Close the port end of a watertight electronics tube, and give the vehicle's tether its anchor. One per vehicle, 5 a year.

Zero is the tube's end. The tube is 90 mm outside. Its mouth is 86.8 mm for the first 9 mm, tapers to 85 mm at 12 mm and stays so to 29 mm. The seals are two O-rings, 80 x 3. Three M3 screws come through the tube 6 mm in from its end, at 120 degrees; seen from outside, the first is 15 degrees clockwise from the top.

On top, from 6 to 24 mm outboard of the tube's end, sits the tether's grip plate, 3 mm thick, with two M5 x 12 screws 12.5 mm outboard and 13 mm apart fore and aft. It may be pulled with 200 N. A panel limits the cap to 31 mm outboard.

Outside pressure is 0.2 MPa. The cap must come off for service with hand tools. Fresh and sea water.

Pressure pushes the cap home with 0.2 × π × 42.5² = 1,135 N, so a plain shoulder on the tube carries it and the three M3 screws only keep it in place against the tether's pull. I turn it from 6061 and anodise it against the sea.

The spigot is 28 mm long, 86.7 mm across for the first 9 mm and 84.9 mm beyond, with two grooves of 80.2 mm root that squeeze the rings by a fifth. Outboard it measures 25 mm, within the 31 allowed. The end wall is 5 mm thick and sees under 8 MPa.

A flat milled 43.5 mm from the axis seats the grip plate. The inside is bored to 64 mm for lightness, but narrows to 56 mm under the flat: the M5 holes, with their drill points, go 13 mm deep, and the wider bore would leave only 12 mm there. Now about 3 mm stays closed.

Two notches in the shoulder, 2.5 mm wide, take a screwdriver to prise the cap out against the rings.

The part in OpenSCAD (millimetres):

```openscad
// Blind cap. Z = 0 is the tube's end and Z points outboard; Y is up and X points aft.

$fn = 96;
eps = 0.01;

SIDES = [-1, 1];
COARSE = [[2.5, 0.45], [3, 0.5], [4, 0.7], [5, 0.8], [6, 1]];
DRILL_POINT = 0.3;
SEAL_PLAY = 0.1;
SQUEEZE = 0.2;

function groove_root(bore, cord) = bore - 2 * cord * (1 - SQUEEZE);

HOUSING_D = 90;
HOUSING_SEAT = 85;
HOUSING_RELIEF = 86.8;
HOUSING_RELIEF_L = 9;
CAP_L = 25;
CAP_SPIGOT = 28;
CAP_ROOM = 64;
BLIND_ROOM = 56;
CAP_FLOOR = 20;
CAP_FLAT = 43.5;
CAP_GROOVES = [[-17.2, -13.5], [-23.7, -20]];
CAP_SCREW_Z = -6;
CAP_SCREW_ANGLES = [75, 195, 315];
PRY_W = 2.5;  // notches for a screwdriver's blade in each cap's shoulder
PRY_ANGLES = [0, 180];
CAP_PORT_Z = CAP_L / 2;
VENT_ANGLE = 90;  // degrees from X; the top, for the grip plate's flat

// (diameter, z, chamfer)
STOUT_CAP = [
    [HOUSING_SEAT - 1.5, -CAP_SPIGOT],
    [HOUSING_SEAT - SEAL_PLAY, 2 - CAP_SPIGOT],
    [HOUSING_SEAT - SEAL_PLAY, -HOUSING_RELIEF_L],
    [HOUSING_RELIEF - SEAL_PLAY, -HOUSING_RELIEF_L, 0.5],
    [HOUSING_RELIEF - SEAL_PLAY, 0],
    [HOUSING_D, 0, 0.4],
    [HOUSING_D, CAP_L, 2],
    [0, CAP_L],
    [0, CAP_FLOOR],
    [BLIND_ROOM, CAP_FLOOR],
    [BLIND_ROOM, 5],  // wall for the tether's screws
    [CAP_ROOM, 5],
    [CAP_ROOM, -CAP_SPIGOT, 0.5]
];
GRIP_PITCH = 13;

// A place on the side of a round piece, its Z pointing outward.
module seat(radius, angle, z)
    rotate([0, 0, angle]) translate([radius, 0, z]) rotate([0, 90, 0]) children();

function plain(point) = [point[0] / 2, point[1]];
function toward(from, to, distance) = from + (to - from) / norm(to - from) * distance;

// A closed run of (diameter, z, chamfer) as (radius, z), each chamfer replaced by its two ends.
function broken(points) = let (n = len(points)) [
    for (k = [0 : n - 1])
        let (here = plain(points[k]))
        for (corner = len(points[k]) > 2
                ? [for (step = SIDES) toward(here, plain(points[(k + step + n) % n]), points[k][2])]
                : [here])
            corner
];

// The section that the cap is revolved from.
module half_section()
    difference() {
        polygon(broken(STOUT_CAP));
        for (span = CAP_GROOVES)
            translate([groove_root(HOUSING_SEAT, 3) / 2, span[0]])
                square([5, span[1] - span[0]]);
    }

// A threaded hole down along -Z, with the core hole that ends in the drill's point.
module tap_blind(d, depth) {
    pitch = lookup(d, COARSE);
    core_d = d - pitch;
    core_depth = depth + 1.6 * pitch;
    rotate_extrude()
        polygon([
            [0, eps],
            [d / 2, eps],
            [d / 2, -depth],
            [core_d / 2, -depth],
            [core_d / 2, -core_depth],
            [0, -core_depth - DRILL_POINT * core_d]
        ]);
}

// Cuts flats along a round part.
module mill_flats(radius, angles, z, length)
    for (angle = angles)
        seat(radius, angle, z)
            translate([-length / 2, -15, 0]) cube([length, 30, 5]);

difference() {
    rotate_extrude($fn = 240) half_section();

    mill_flats(CAP_FLAT, [VENT_ANGLE], CAP_PORT_Z, CAP_L + 1);
    mill_flats(CAP_FLAT, PRY_ANGLES, 0, 2 * PRY_W);

    // grip plate's screws
    for (side = SIDES)
        seat(CAP_FLAT, VENT_ANGLE, CAP_PORT_Z)
            translate([0, side * GRIP_PITCH / 2, 0]) tap_blind(5, 10.5);

    // cap's screws
    for (angle = CAP_SCREW_ANGLES)
        seat((HOUSING_RELIEF - SEAL_PLAY) / 2, angle, CAP_SCREW_Z)
            tap_blind(3, 7.4);
}
```
